- Job: tie the two upright posts of a lift column together near their feet, and carry the lower end of the lifting screw. 100 a year.
- Datum: the screw's vertical axis, midway between the posts, and the top of the column's foot plate.
- Posts: inner faces 310 mm apart. Each has three 6.6 mm cross holes, 23, 46 and 69 mm up and 35 mm behind the axis. The rails on the posts must run parallel; only one post is dowelled.
- Screw support: its back, with a 1 mm shim, lies 29 mm behind the axis. M6 screws at ±27 mm, 61 mm up.
- Brake plate: butts on the same face, with two M4 threads in its rear edge at ±26 mm, 46 mm up. Brake torque 1.3 N m about the axis.
- Limit switch: M12 × 1 body, pointing forward, 56 mm to the left and 27 mm up.
- Cables run front to back over the foot plate, within ±18 mm and up to 24 mm high. The brake's two thin leads pass 42 mm to the left, up to 8 mm high.

Everything bolts to one flat face or to the two ends, so a plain plate does the job: 6061-T6, 310 × 66 × 12 mm, laser-cut and anodised.

The ends matter most. They set the loose post parallel to the dowelled one, so they are milled square and to length. Three M6 threads in each end, spread over 46 mm, pull the posts against them. In 12 mm of plate an M6 thread leaves 3 mm on either side.

The support's M6 and the switch's M12 × 1 are tapped right through. The brake plate is screwed from behind through two 4.5 mm holes; 1.3 N m over their 52 mm spacing is only 25 N a screw.

The bar starts 13 mm above the foot plate, so the cables would hit it. A notch 64 mm wide lifts its lower edge to 31 mm there, 7 mm over the top row.

The model, in CadQuery:

```python
"""Lower cross bar."""

import cadquery as cq

PITCH = {2: 0.4, 2.5: 0.45, 3: 0.5, 4: 0.7, 5: 0.8, 6: 1, 8: 1.25, 10: 1.5, 12: 1, 16: 1.5}  # M12 and M16 are the fine threads of switches and glands
CLEAR = {2: 2.4, 2.5: 2.9, 3: 3.4, 4: 4.5, 5: 5.5, 6: 6.6, 8: 9, 10: 11}
POST = (100, 30)
RAIL_Y = 170
SCREW_Z = 370
SUPPORT_FLOATING, SUPPORT_HOLES = 20, 54  # BF15
CROSS_T = 12
LOW_CROSS, CROSS_NOTCH = (312, 378), (64, 18)
BRAKE_PLATE, BRAKE_PLATE_SCREW_Y = (68, 8), 26
BRAKE_PLATE_Z = SCREW_Z - SUPPORT_FLOATING - BRAKE_PLATE[1] - 1
SWITCH_Y, SWITCH_Z = 56, 326


def tapped_end(m, depth):
    """A blind thread into the bar's right end, plain at its major diameter and drilled three pitches deeper."""
    core, end = m - PITCH[m], depth + 3 * PITCH[m]
    return (
        cq.Workplane("XY", origin=(RAIL_Y - POST[1] / 2, 0, CROSS_T / 2))
        .polyline([
            (0.3, 0),
            (0.3, m / 2),
            (-depth, m / 2),
            (-depth, core / 2),
            (-end, core / 2),
            (-end - 0.3 * core, 0),
        ])
        .close()
        .revolve(360, (0, 0, 0), (1, 0, 0))
    )


def support_screws():
    return [(side * SUPPORT_HOLES / 2, SCREW_Z - SUPPORT_FLOATING / 2) for side in (-1, 1)]


def brake_plate_screws():
    """In y and z."""
    return [(side * BRAKE_PLATE_SCREW_Y, BRAKE_PLATE_Z + BRAKE_PLATE[1] / 2) for side in (-1, 1)]


def make_cross_bar():
    """Drawn in the column's y (left) and z (up), with its front on top. The screw's axis is at y = 0, the top of the foot plate at z = 299."""
    low, top = LOW_CROSS
    bar = (
        cq.Workplane("XY")
        .center(0, (low + top) / 2)
        .rect(2 * RAIL_Y - POST[1], top - low)
        .extrude(CROSS_T)
    )
    # the cables pass under it
    notch = cq.Workplane("XY").center(0, low).rect(CROSS_NOTCH[0], 2 * CROSS_NOTCH[1]).extrude(CROSS_T)
    bar = (
        bar.cut(notch)
        .faces(">Z")
        .workplane(origin=(0, 0, CROSS_T))
        .pushPoints(brake_plate_screws())
        .hole(CLEAR[4])
        .faces(">Z")
        .workplane(origin=(0, 0, CROSS_T))
        .pushPoints(support_screws())
        .hole(6)
        .faces(">Z")
        .workplane(origin=(0, 0, CROSS_T))
        .pushPoints([(SWITCH_Y, SWITCH_Z)])
        .hole(12)
    )
    for z in (low + 10, (low + top) / 2, top - 10):
        screw = tapped_end(6, 17).translate((0, z, 0))
        bar = bar.cut(screw).cut(screw.mirror("YZ"))
    return bar


result = make_cross_bar()
```
